A pressure compensator keeps oil just above sea pressure: a spring pushes a 148 mm piston up against a rolling diaphragm. This part joins base and cap and guides the diaphragm. Heights are from the deck.

- Base: shoulder at 14 mm, with a 155.4 mm spigot up to 20.
- Cap: flange face at 251.8, with a 179 mm pocket up to 258.8. It has eight 6.6 mm and four 9 mm holes on a 98 mm radius. The four are at 45 degrees, the eight start at 22.5. M8 rods pass the four and carry the spring.
- Diaphragm: 1 mm thick, rolls on a 158.75 mm wall from 258 down to 187. Its rim has a bead 5 mm high, hanging down, 169 to 176.6 mm in diameter. Squeeze rim and bead by 20%, whatever the temperature or depth.

The sea must reach the piston's underside. Neighbours stand 222 mm apart. 120 a year.

Sea stands on both sides of most of the wall, so it carries little pressure. The shell is turned from 6061 hollow bar and anodised.

A constant squeeze needs a hard stop. The 16 mm flange meets the cap metal on metal, pulled up by eight M6 screws. Above it a 3 mm pilot centres the cap and forms the floor of the bead's groove, 4 mm below the cap for a 5 mm bead. A lip inside it stops 0.8 mm short of the cap and nips the 1 mm rim. Both are squeezed by 20%.

The 158.75 mm bore runs down to 178 mm, 9 mm past the diaphragm's lowest fold. Below that it narrows to 156 mm, to fit the base's spigot. The mouth is rounded by 1.5 mm where the diaphragm bends over it.

Four 13 mm holes, low and high, let in the sea. The flange is 214 mm across, 8 mm clear of its neighbour.

CAD program (build123d, mm):

```python
"""Compensator shell."""

from math import cos, radians, sin
from build123d import *

CLEAR = {3: 3.2, 4: 4.5, 6: 6.6, 8: 9, 10: 11, 12: 13.5, 16: 18, 20: 22}
FLOOD_D = 13
COMP_R = 107
COMP_D = 168
COMP_TUBE = 156
COMP_BORE = 158.75
COMP_SCREW_R = 98
COMP_GUIDE_L = 30
COMP_BASE = 20
COMP_LIP = 6
COMP_FLANGE = 16
COMP_SKIRT = 75
COMP_GIVE = 70
COMP_TAKE = 50
MEMBRANE, BEAD_H, BEAD_SEAT, COMP_PILOT = 1, 5, (83.5, 89.5), 3
COMP_ROD_END = COMP_TAKE + 10
COMP_STOP = COMP_ROD_END + COMP_GIVE  # the lower end of the piston's guide rod is stopped here, at the top of the stroke
COMP_SEAT = COMP_STOP + COMP_GUIDE_L + COMP_TAKE
AL = "aluminium 6061-T6"
ANODISED = "#33383b anodised"
UP = (0, 0, 1)
DOWN = (0, 0, -1)
FORE = (0, -1, 0)
NY = FORE
CUT, BASE = Mode.SUBTRACT, (Align.CENTER, Align.CENTER, Align.MIN)
PIECES = {}


def listed(name, entry):
    PIECES[name] = entry
    return lambda function: function


def made(name, material, finish, **more):
    return listed(name, {"folder": name.lower().replace(" ", "_").replace("-", "_"), "material": material, "finish": finish, **more})


def polar(r, angle):
    return r * cos(radians(angle)), r * sin(radians(angle))


def circle_of(r, count, start=0):
    return [polar(r, start + 360 * k / count) for k in range(count)]


def level(points, z):
    return [(x, y, z) for x, y in points]


def outline(*points):
    """Sketch of a polygon; a third number rounds that corner."""
    with BuildSketch(mode=Mode.PRIVATE) as sketch:
        Polygon(*[p[:2] for p in points], align=None)
        for x, y, r in (p for p in points if len(p) == 3):
            fillet(sketch.vertices().sort_by_distance((x, y, 0))[0], r)
    return sketch.sketch


def bosses(d, length, points, way=UP, mode=Mode.ADD):
    with Locations(*[Plane(origin=p, z_dir=way).location for p in points]):
        Cylinder(d / 2, length, align=BASE, mode=mode)


def holes(d, depth, points, way=DOWN):
    bosses(d, depth, points, way, CUT)


COMP_SCREWS, CLAMP_SCREWS = circle_of(COMP_SCREW_R, 4, 45), circle_of(COMP_SCREW_R, 8, 22.5)
COMP_CROWN = COMP_SEAT + 38
COMP_RIM = COMP_CROWN + (COMP_GIVE - COMP_TAKE) / 2  # the diaphragm is clamped level with the middle of the stroke
BEAD_TOP = COMP_RIM + 0.8 * MEMBRANE
BEAD_FLOOR = BEAD_TOP - 0.8 * BEAD_H
COMP_JOINT = BEAD_FLOOR - COMP_PILOT


@made("Compensator shell", AL, ANODISED)
def make_compensator_shell():
    """Its flange is screwed to the cap's, metal on metal, so that neither cold nor depth changes the squeeze on the diaphragm's bead."""
    lip, pilot, foot, under, step = BEAD_SEAT[0], BEAD_SEAT[1] - 0.1, COMP_BASE - COMP_LIP, COMP_JOINT - COMP_FLANGE, COMP_RIM - COMP_SKIRT - 5
    outside = [(COMP_D / 2, foot), (COMP_D / 2, under), (COMP_R, under), (COMP_R, COMP_JOINT), (pilot, COMP_JOINT), (pilot, BEAD_FLOOR), (lip, BEAD_FLOOR), (lip, COMP_RIM, 0.5)]
    with BuildPart() as part:
        revolve(Plane.XZ * outline(*outside, (COMP_BORE / 2, COMP_RIM, 1.5), (COMP_BORE / 2, step), (COMP_TUBE / 2, step), (COMP_TUBE / 2, foot)), Axis.Z)
        holes(CLEAR[8], COMP_FLANGE, level(COMP_SCREWS, COMP_JOINT))
        holes(6, COMP_FLANGE, level(CLAMP_SCREWS, COMP_JOINT))
        holes(FLOOD_D, COMP_D, [(0, COMP_D / 2, z) for z in (COMP_BASE + FLOOD_D, step - FLOOD_D)], NY)  # the sea reaches the piston's back, and most of the air leaves
    return part.part


result = make_compensator_shell()
```
